Design the sealed base of a 7.5 kg robotic mower, IP45, 30,000 a year. Millimetres: x rearward from the drive axle, y from the centre, z above the lawn.

- Cover: meets your rim at z138.
- Drives: spigots Ø52.4×34, faces y±134, axis x0 z100, screws 52 square; Ø36 motors behind them reach in to y±8.
- Casters: 22×7 bearings at (−310,±107), outer faces z88 and z138.
- Shell posts: Ø10 sliders at (−255,±122) and (68,±132), top z138.
- Buffers: Ø24 at (−362,0) and (123,0), z114 to z134.
- Cutter guide: Ø102 opening at (−142,0), five screws at radius 60 from 36°, seat z109; its shield, Ø196, rises to z81.
- Height gear: pivot at (−46,0), seat z117; 6 mm detent ball 33 away, at 110°.
- Battery: 66.4×75.6, drawn downward at (58,0), top z122, lead path 8 wide on its left; hatch screws (58±26,±51).
- Boards: 126×144 at (31,0,134), 26×140 at (−320,0,116).
- Shell connector: M16 through the right wall, x−165 z120.

Wheel shocks: 90 N.

So many seats in one watertight piece call for injection moulding. Glass-filled polypropylene is stiff, cheap and takes up hardly any water.

The floor is stepped. It lies at z 102 over the cutter and drops to z 65 at the rear, where drives and battery need the depth. The step is at x −40, 4 mm behind the shield. Walls are 3 mm, with 1.5 degrees of draft outside, and ribs 6.5 to 10 mm high stiffen the floor.

A groove in the rim, 3.8 wide and 2.3 deep, takes a sealing cord. The 14 cover screws stand in ears outside it, so their holes need no seal. Caster towers, post guides and buffer horns also stand outside the sealed room, each tied to the wall by one or two ribs.

The battery bay is a closed box that rises from the floor, so an open hatch doesn't open the chassis except at the lead's notch. Slides in the tool form the two drive sockets and the connector's hole.

The part in FreeCAD (millimetres):

```python
"""Tub."""

import math
import FreeCAD as App
import Part
from FreeCAD import Vector

WALL, DRAFT = 3, 1
SCREW_L, SCREW_M, SCREW_S = 4.2, 3.5, 2.9  # thread-forming screws
PILOT = {SCREW_L: 3.4, SCREW_M: 2.85, SCREW_S: 2.35}  # at the mouth
TUB_PLAN, TUB_R, TUB_DRAFT = [(-345, 83), (-250, 95), (-88, 95), (-58, 114), (104, 114)], 25, 1.5
JOINT_Z, FLANGE_T, FLANGE_W = 138, 4.3, 7
FRONT_FLOOR, REAR_FLOOR, STEP_X = 102, 65, -40  # undersides
FLOOR_Z = FRONT_FLOOR + WALL
RIB_H, REAR_RIB_H, FRONT_RIBS, LONG_RIBS, REAR_RIBS = 10, 7, (-298, -270, -242, -214), (-60, -20, 20, 60), (-14, 12)
GROOVE_AT = 2.1
GROOVE_W = 3.8
GROOVE_DEPTH = 2.3
EARS = [(-356, 45, -1, 0), (-278, 102, 0, 1), (-205, 106, 0, 1), (-122, 106, 0, 1), (-45, 125, 0, 1), (45, 125, 0, 1), (115, 60, 1, 0)]  # x, y, outward
BULKHEAD_X, BULKHEAD_Z, BULKHEAD_HOLE = -165, 120, 16.3  # an M12 socket in the right wall
KNOB_X = -46
WHEEL_D = 200
AXLE_Z = WHEEL_D / 2
SOCKET_FACE = 134
SPIGOT_D = 52.4
FLANGE_PITCH = 52
CASTER_AT = (-310, 107)
TOWER_FOOT = 88
MODULE = 2
TEETH = 48
GEAR_Z = 121
CUTTER_X = KNOB_X - MODULE * TEETH
OPENING_D = 102
GUIDE_SEAT = 109
GUIDE_SCREW_R = 60
GUIDE_SCREWS = range(36, 360, 72)
DETENT_R = 33
DETENT_ANGLE = 110
DETENT_BALL = 6
DETENT_BOSS = 11
WEB_Z = GEAR_Z + 2.5
PIVOT_SEAT = 117
POSTS = [(x, side * y) for x, y in ((-255, 122), (68, 132)) for side in (-1, 1)]
POST_D = 10
POST_GUIDE_L = 20
HORNS, HORN_D, HORN_RIB = [(-362, -1), (123, 1)], 10.5, 3  # x, outward
BUFFER_L = 20
BUFFER_TOP = JOINT_Z - FLANGE_T
PACK_X = 58
BAY_SIZE = (68.4, 78)
BAY_TOP = 122
CHANNEL_W, CHANNEL_DEPTH = 8, 13.5  # in the bay's left wall, for the lead's bend as the pack is drawn out
HATCH_SCREWS = [(PACK_X + x, y) for x in (-26, 26) for y in (-51, 51)]
MAIN_AT = (31, 0, 134)
MAIN_SCREWS = [(-57, -64), (-57, 64), (57, -64), (57, 64), (5, 0)]
FRONT_AT = (-320, 0, 116)
FRONT_SCREWS = [(0, -44), (0, 44)]
PACK_SOCKET = (5, -26.5)
BATTERY_LEAD_X = PACK_X + PACK_SOCKET[0]


def slope(angle):
    return math.tan(math.radians(angle))


def polar(r, angle, x=0, y=0):
    return (x + r * math.cos(math.radians(angle)), y + r * math.sin(math.radians(angle)))


def both(spots):
    return [(x, side * y) for x, y in spots for side in (-1, 1)]


def placed(origin, spots):
    return [(origin[0] + x, origin[1] + y) for x, y in spots]


def turned(points, at=(0, 0)):
    """A solid of revolution about an upright axis, from its (r, z) section."""
    section = Part.makePolygon([Vector(r, 0, z) for r, z in points + points[:1]])
    return Part.Face(section).revolve(Vector(0, 0, 0), Vector(0, 0, 1), 360).translated(Vector(at[0], at[1], 0))


def post(at, d, root, tip, draft=DRAFT):
    """A round boss or core pin: d across at its root, narrowing toward its tip."""
    return turned([(0, root), (d / 2, root), (d / 2 - abs(tip - root) * slope(draft), tip), (0, tip)], at)


def pilot(at, screw, mouth, floor):
    """The cored hole for a thread-forming screw."""
    r = PILOT[screw] / 2
    return turned([(0, mouth), (r + 0.4, mouth), (r, mouth + math.copysign(0.4, floor - mouth)), (r - abs(floor - mouth) * slope(0.55), floor), (0, floor)], at)


def outline(points, r=0):
    """An outline with rounded corners, as a function that draws its wire, grown by an amount, at height z."""
    area = sum(a[0] * b[1] - a[1] * b[0] for a, b in zip(points, points[1:] + points[:1]))
    points = points if area > 0 else points[::-1]

    def draw(by, z):
        corners = []
        for before, at, after in zip(points[-1:] + points[:-1], points, points[1:] + points[:1]):
            at = Vector(at[0], at[1], z)
            a = (at - Vector(before[0], before[1], z)).normalize()
            b = (Vector(after[0], after[1], z) - at).normalize()
            turn = math.atan2(a.x * b.y - a.y * b.x, a.dot(b))
            corner = at + Vector(a.y, -a.x, 0) * by + a * (by * math.tan(turn / 2))
            radius = r + math.copysign(1, turn) * by if r else 0
            reach = radius * abs(math.tan(turn / 2))
            middle = corner + (b - a).normalize() * (radius / math.cos(turn / 2) - radius)
            corners.append((corner - a * reach, middle, corner + b * reach))
        edges = []
        for (start, middle, end), following in zip(corners, corners[1:] + corners[:1]):
            if r:
                edges.append(Part.Arc(start, middle, end).toShape())
            edges.append(Part.LineSegment(end, following[0]).toShape())
        return Part.Wire(edges)

    return draw


def oblong(at, length, width, r=0):
    return outline(placed(at, [(-length / 2, -width / 2), (length / 2, -width / 2), (length / 2, width / 2), (-length / 2, width / 2)]), r)


def symmetric(half, r):
    return outline([(x, -y) for x, y in half] + half[::-1], r)


def drafted(plan, root, tip, grow=0, draft=DRAFT):
    """The outline, grown by grow, extruded from root to tip with draft."""
    if not draft:
        return Part.Face(plan(grow, root)).extrude(Vector(0, 0, tip - root))
    return Part.makeLoft([plan(grow, root), plan(grow - abs(tip - root) * slope(draft), tip)], True, True)


def bar(a, b, width, r=0):
    """The outline of a bar from a to b."""
    a, b = Vector(a[0], a[1], 0), Vector(b[0], b[1], 0)
    way = (b - a).normalize()
    side = Vector(-way.y, way.x, 0) * (width / 2)
    return outline([(p.x, p.y) for p in (a - side, b - side, b + side, a + side)], r)


def rib(a, b, t, root, tip):
    return drafted(bar(a, b, t), root, tip, draft=0.5)


def tongue(root, centre, width):
    """The outline of a lug from root to a round end about centre."""
    def draw(by, z):
        a, b = Vector(root[0], root[1], z), Vector(centre[0], centre[1], z)
        way = (b - a).normalize()
        a = a - way * by
        way = way * (width / 2 + by)
        side = Vector(-way.y, way.x, 0)
        return Part.Wire([
            Part.LineSegment(a - side, b - side).toShape(),
            Part.Arc(b - side, b + way, b + side).toShape(),
            Part.LineSegment(b + side, a + side).toShape(),
            Part.LineSegment(a + side, a - side).toShape(),
        ])

    return draw


def across(points, reach=250):
    """A side outline (x, z), extruded through the whole width."""
    side = Part.makePolygon([Vector(x, -reach, z) for x, z in points + points[:1]])
    return Part.Face(side).extrude(Vector(0, 2 * reach, 0))


CHASSIS_SCREWS = both([ear[:2] for ear in EARS])
CASTERS = both([CASTER_AT])
DETENT_AT = polar(DETENT_R, DETENT_ANGLE, KNOB_X)
# left and right: z points outward, y up
SIDES = [App.Placement(Vector(0, 0, AXLE_Z), App.Rotation(Vector(0, 0, 1), a) * App.Rotation(Vector(1, 0, 0), 90)).toMatrix() for a in (0, 180)]
FLANGE_SCREWS = [(x * FLANGE_PITCH / 2, y * FLANGE_PITCH / 2) for x in (-1, 1) for y in (-1, 1)]


def tub_plan():
    return symmetric(TUB_PLAN, TUB_R)


def ear_roots(reach):
    return [(x - dx * reach, side * (y - dy * reach)) for x, y, dx, dy in EARS for side in (-1, 1)]


def hull(depth):
    """The tub's outside, or with depth its room."""
    step = STEP_X + depth
    body = drafted(tub_plan(), JOINT_Z, REAR_FLOOR + depth, -depth, TUB_DRAFT)
    return body.cut(across([(-400, 0), (step + 2.5, 0), (step, FRONT_FLOOR + depth), (-400, FRONT_FLOOR + depth)])).Solids[0]


def socket_bore():
    """The bore for the drive flange's spigot, with the O-ring's seat; z along the axle."""
    r, face, wall = SPIGOT_D / 2, SOCKET_FACE, TUB_PLAN[-1][1] - 2 * WALL
    return turned([(0, wall), (r - 0.1, wall), (r + 0.15, face - 2.6), (r + 1.6, face - 2.6), (r + 1.6, face - 0.5), (r + 2, face), (0, face)])


def channel_plan():
    """The battery's lead follows the pack down this channel, until its plug is in reach below the floor."""
    side = -BAY_SIZE[1] / 2
    return bar((BATTERY_LEAD_X, side + 6), (BATTERY_LEAD_X, side - CHANNEL_DEPTH), CHANNEL_W, 3)


def bay_notch():
    """The way out for the battery's lead, over the channel's top."""
    side = -BAY_SIZE[1] / 2
    return drafted(bar((BATTERY_LEAD_X, side + 6), (BATTERY_LEAD_X, side - CHANNEL_DEPTH - WALL), CHANNEL_W + 2 * WALL), BAY_TOP - 12, BAY_TOP + 5, draft=-3)


def bulkhead_hole():
    return post((-BULKHEAD_X, BULKHEAD_Z - AXLE_Z), BULKHEAD_HOLE, TUB_PLAN[1][1] - 2 * WALL, 200, 0).transformed(SIDES[1])


def horn(x, out):
    """A post for a buffer, tied to the end wall by a plate and a rib."""
    wall, foot = (TUB_PLAN[0 if out < 0 else -1][0] - out * WALL, 0), BUFFER_TOP - BUFFER_L
    return [drafted(tongue(wall, (x, 0), HORN_D + 4), JOINT_Z, BUFFER_TOP), post((x, 0), HORN_D, BUFFER_TOP, foot), rib(wall, (x, 0), HORN_RIB, BUFFER_TOP + 1, foot + 0.5)]


top, low, rear = JOINT_Z, JOINT_Z - FLANGE_T, REAR_FLOOR + WALL
wall_y, bay = TUB_PLAN[-1][1] - WALL, oblong((PACK_X, 0), *BAY_SIZE, 4)
inward = lambda x, y: (x + 3, math.copysign(TUB_PLAN[0][1] - 8, y))
tub = hull(0).fuse(drafted(tub_plan(), top, low, FLANGE_W, TUB_DRAFT))

# horns, screw ears, outriggers for the shell posts, caster towers
tub = tub.multiFuse([shape for at in HORNS for shape in horn(*at)])
tub = tub.multiFuse(
    [drafted(tongue(root, at, 11), top, low) for root, at in zip(ear_roots(8), CHASSIS_SCREWS)]
    + [post(at, 9, low + 1, top - 16) for at in CHASSIS_SCREWS]
    + [rib(root, at, 2.5, low + 1, top - 15) for root, at in zip(ear_roots(13), CHASSIS_SCREWS)])
outriggers = []
for x, y in POSTS:
    outriggers += [
        drafted(tongue((x, y * 0.7), (x, y), 20), top, top - WALL),
        post((x, y), POST_D + 5.5, top - 1, top - POST_GUIDE_L),
        rib((x, y * 0.7), (x, y), 3, top - 1, top - POST_GUIDE_L + 1),
    ]
tub = tub.multiFuse(outriggers)
towers = []
for x, y in CASTERS:
    root = inward(x, y)
    towers += [drafted(tongue(root, (x, y), 30), top, top - WALL), post((x, y), 28.2, top - 1, TOWER_FOOT, 0.5)]
    towers += [rib((root[0] + dx * 1.4, root[1] - math.copysign(4, y)), (x + dx, y), 3, top - 1, FRONT_FLOOR + 1) for dx in (-7, 7)]
tub = tub.multiFuse(towers)

# sockets for the wheel drives
socket = [post((0, 0), SPIGOT_D + 7.5, wall_y - 1, SOCKET_FACE, 0.5)]
socket += [post(at, 9, wall_y - 1, SOCKET_FACE, 0.5) for at in FLANGE_SCREWS]
socket += [rib((at[0] * 0.7, at[1] * 0.7), at, 3, wall_y - 1, SOCKET_FACE - 0.5) for at in FLANGE_SCREWS]
tub = tub.multiFuse([shape.transformed(side) for side in SIDES for shape in socket])
tub = tub.cut(hull(WALL))

# battery bay, board pillars, seats for the cutter guide, the height gear and its detent
pillars, guide_screws = placed(MAIN_AT, MAIN_SCREWS), [polar(GUIDE_SCREW_R, a, CUTTER_X) for a in GUIDE_SCREWS]
tub = tub.multiFuse(
    [drafted(bay, rear - 1, BAY_TOP + WALL, WALL), drafted(channel_plan(), rear - 1, BAY_TOP, WALL)]
    + [post(at, 9, rear - 1, rear + 13) for at in HATCH_SCREWS])
tub = tub.multiFuse(
    [post(at, 11, rear - 1, MAIN_AT[2], 1.5) for at in pillars[:4]]
    + [post(pillars[4], 7.5, BAY_TOP + 1, MAIN_AT[2])]
    + [post(at, 7.5, FLOOR_Z - 1, FRONT_AT[2]) for at in placed(FRONT_AT, FRONT_SCREWS)]
    + [post(at, 8.2, FLOOR_Z - 1, GUIDE_SEAT) for at in guide_screws]
    + [post(at, 8.6, FLOOR_Z - 2, GUIDE_SEAT - 17) for at in guide_screws]
    + [turned([(0, FLOOR_Z - 1), (7, FLOOR_Z - 1), (6.8, PIVOT_SEAT), (4.9, PIVOT_SEAT), (4.75, PIVOT_SEAT + 14), (4.2, PIVOT_SEAT + 15), (0, PIVOT_SEAT + 15)], (KNOB_X, 0)),
       post(DETENT_AT, DETENT_BOSS + 0.3, FLOOR_Z - 1, WEB_Z - 1, 0.5)])
ribs = [rib((x, -120), (x, 120), 2.2, FLOOR_Z - 1, FLOOR_Z + RIB_H) for x in FRONT_RIBS]
ribs += [rib((FRONT_RIBS[0], y), (FRONT_RIBS[-1], y), 2.2, FLOOR_Z - 1, FLOOR_Z + RIB_H - 0.5) for y in LONG_RIBS]
ribs += [rib((x, -120), (x, 120), 2.2, rear - 1, rear + REAR_RIB_H) for x in REAR_RIBS]
ribs += [rib((STEP_X, y), (TUB_PLAN[-1][0], y), 2.2, rear - 1, rear + REAR_RIB_H - 0.5) for y in (-80, 80)]
room = hull(WALL / 2)
tub = tub.multiFuse([shape.common(room) for shape in ribs])
groove = drafted(tub_plan(), top, top - GROOVE_DEPTH, GROOVE_AT + GROOVE_W / 2, 0)
tub = tub.cut(groove.cut(drafted(tub_plan(), top, top - GROOVE_DEPTH, GROOVE_AT - GROOVE_W / 2, 0)))
tub = tub.cut(
    [drafted(bay, REAR_FLOOR, BAY_TOP), drafted(channel_plan(), REAR_FLOOR, BAY_TOP - WALL), bay_notch(), bulkhead_hole(),
     post((CUTTER_X, 0), OPENING_D, FLOOR_Z, FRONT_FLOOR, 0)]
    + [socket_bore().transformed(side) for side in SIDES])

# caster bearing seats for 608, post guides, cores and pilot holes
tub = tub.cut(
    [turned([(0, top), (11.5, top), (10.96, top - 0.5), (10.96, top - 7), (10.2, top - 7), (9.85, TOWER_FOOT + 7), (10.96, TOWER_FOOT + 7), (10.96, TOWER_FOOT + 0.5), (11.5, TOWER_FOOT), (0, TOWER_FOOT)], at) for at in CASTERS]
    + [turned([(0, top), (POST_D / 2 + 0.7, top), (POST_D / 2 + 0.2, top - 0.5), (POST_D / 2 + 0.02, top - POST_GUIDE_L), (0, top - POST_GUIDE_L)], at) for at in POSTS]
    + [post(at, 6.2, REAR_FLOOR, MAIN_AT[2] - 12, 1.5) for at in pillars[:4]]
    + [post((KNOB_X, 0), 5.5, FRONT_FLOOR, PIVOT_SEAT + 12), post(DETENT_AT, DETENT_BALL + 0.4, WEB_Z - 1, FLOOR_Z, 0.5)]
    + [post((x, 0), 6, top, BUFFER_TOP - 1.5) for x, _ in HORNS]
    + [pilot((x, 0), SCREW_L, BUFFER_TOP - BUFFER_L, BUFFER_TOP - BUFFER_L + 15.6) for x, _ in HORNS]
    + [pilot(at, SCREW_L, top, top - 14.2) for at in CHASSIS_SCREWS]
    + [pilot(at, SCREW_L, GUIDE_SEAT, GUIDE_SEAT - 14.6) for at in guide_screws]
    + [pilot(at, SCREW_L, REAR_FLOOR, rear + 10.5) for at in HATCH_SCREWS]
    + [pilot(at, SCREW_L, SOCKET_FACE, SOCKET_FACE - 20).transformed(side) for side in SIDES for at in FLANGE_SCREWS]
    + [pilot(at, SCREW_S, MAIN_AT[2], MAIN_AT[2] - 9.5) for at in pillars]
    + [pilot(at, SCREW_S, FRONT_AT[2], FRONT_AT[2] - 10.5) for at in placed(FRONT_AT, FRONT_SCREWS)])

result = tub.removeSplitter()
Part.show(result)
```
